- Two of these join a linear guide's blocks to the fixed plate above them. Datum: centre of the block's top face, X along the rail.
- Block below: size 20, flange 63 mm wide and 10 mm thick, M6 threads at 40 mm in X and 53 mm in Y. It must sit square to the spacer.
- Plate above: underside 35 mm over the block. M6 screws come down through it at 60 mm in X and 40 mm in Y, entering 11.5 mm.
- The block is screwed on first, and the plate then lies flat on top.
- One of the pair is located to the plate by two 6 mm pins at X ±28, Y 0, standing 8 mm proud. The other must be free to follow its rail. One part number for both.
- Load: about 53 N m, tipping along X.
- 600 a year.

A plain block, 74 × 70 × 35 mm, milled from 6061-T6 bar in a vise and anodised, bridges the gap with parallel faces.

The two screw patterns interleave. The screws into the guide sit in counterbores 14 mm deep, so their heads are well below the top and an M6 × 30 enters the flange by 9 mm. The upper screws use M6 threads 15 mm deep. Tipping puts 53,000 / 40 / 2 = 660 N on each lower screw, against roughly 7.5 kN of preload at 9 N m.

A lip along one side, 3.5 mm thick and 5 mm deep, gives the flange an edge to lie against, which squares the guide block before tightening.

Both copies have the 5.98 mm reamed holes, 9 mm deep, but pins are pressed into only one.

The part in OpenSCAD (millimetres):

```openscad
// Riser.

$fn = 96;

M6 = 6;
M6_CLEAR = 6.6;
M6_CBORE = 11;
M6_CORE = 5;
TAP_DEPTH = 15;
CORE_DEPTH = 18;
DOWEL_TIGHT = 5.98;
DOWEL_DRILL = 5.8;
REAM_DEPTH = 9;
DOWEL_DEPTH = 11;
BLOCK_FLANGE_W = 63;
BLOCK_HOLES = [40, 53];
RISER_L = 74;
RISER_W = 70;
RISER_H = 35;  // from the guide block's top face to the plate's underside
RISER_CBORE_DEPTH = 14;
RISER_LIP = 5;  // the block lies against the lip
RISER_DOWELS = [[-28, 0], [28, 0]];  // only the near riser is pinned, the far one follows its rail
RISER_HOLES = [60, 40];

eps = 0.01;

// Four places on a rectangle about the origin.
module corners(pitch) {
    for (i = [-1, 1], j = [-1, 1])
        translate([i * pitch[0] / 2, j * pitch[1] / 2])
            children();
}

// Stepped hole down from z = 0; both depths are measured from there.
module counterbore_hole(d, cbore_d, cbore_depth, depth) {
    translate([0, 0, -depth])
        cylinder(d = d, h = depth);
    translate([0, 0, -cbore_depth])
        cylinder(d = cbore_d, h = cbore_depth + eps);
}

module riser() {
    difference() {
        union() {
            translate([-RISER_L / 2, -RISER_W / 2, 0])
                cube([RISER_L, RISER_W, RISER_H]);
            translate([-RISER_L / 2, BLOCK_FLANGE_W / 2, -RISER_LIP])
                cube([RISER_L, (RISER_W - BLOCK_FLANGE_W) / 2, RISER_LIP + 1]);
        }
        translate([0, 0, RISER_H]) {
            corners(BLOCK_HOLES)  // flange block 20 table
                counterbore_hole(M6_CLEAR, M6_CBORE, RISER_CBORE_DEPTH, RISER_H + eps);
            corners(RISER_HOLES)
                counterbore_hole(M6_CORE, M6, TAP_DEPTH, CORE_DEPTH);
            for (p = RISER_DOWELS)
                translate(p)
                    counterbore_hole(DOWEL_DRILL, DOWEL_TIGHT, REAM_DEPTH, DOWEL_DEPTH);
        }
    }
}

riser();
```
